A wet blasting cabinet stands on four identical corner posts, which also frame its thin-walled chamber. Design the post. Datum: its outer corner, at the foot.
- A foot plate 130 mm square lies under it at height 0. The roof sheet lies on it at 1898.
- The chamber's two walls, 2 mm thick, start at 753. Their outer faces lie 30 mm inside the post's outer faces, and the post must support them.
- Folded beams end 115 mm from the corner on both sides, flush with the outer faces.
- Tie rails run 30 mm behind the outer faces, with their tops at 60 and 105.
- A lifting boss, 25 mm across, sits in the corner under the roof.
- Load: 800 kg with a workpiece, on two diagonal posts if the floor is uneven.
- One post carries a 23 kg door on two lugs, 100 mm from the corner.
- Wet workshop; 200 a year.

Two outer faces at right angles must meet the beams, and something must bridge the 30 mm back to the walls. One folded section does both: 115 x 115 mm outside, with a 30 mm lip turned inward along each edge. The lips' edges touch the walls and the tie rails, so those are welded without packing pieces. From the chamber's lower edge upward, post and walls together enclose a hollow column.

The sheet is 3 mm S235, laser cut and folded three times. Half of 800 kg is 3.9 kN, and on 826 mm² that makes only 4.8 MPa, so compression doesn't set the thickness. The lips matter more: the hinge lugs are centred 12 mm from one, which stiffens the face where the door pulls.

The section has no holes and is symmetrical about its corner, so the same piece fits all four places. It runs in one length of 1898 mm from foot plate to roof. It stays outside the chamber's walls, so mild steel will do, painted after welding. The paint doesn't reach up into the hollow column, so cavity wax is sprayed in there afterwards, from its open lower end.

The model, in OpenSCAD:

```openscad
// Post.

$fn = 96;

SHEET = 2;  // walls, hopper, beams, door; every bend has an inside radius of one thickness unless stated
PLATE = 3;  // posts, rim, brackets
POST = 115;
LIP = 30;  // the walls stand this far behind the posts' faces
STOOL_H = 92;
FOOT_T = 8;
BASE = STOOL_H + FOOT_T;
TOP = 2000;
CEILING = TOP - SHEET;

// The section of a square tube folded from sheet, with an inside bend radius of one thickness.
module folded_square(size, thickness) {
    difference() {
        offset(r = 2 * thickness) offset(delta = -2 * thickness) square(size);
        offset(r = thickness) offset(delta = -2 * thickness) square(size);
    }
}

linear_extrude(height = CEILING - BASE)
    difference() {
        folded_square(POST, PLATE);
        // open corner between the two lips
        translate([LIP, LIP]) square(POST);
    }
```
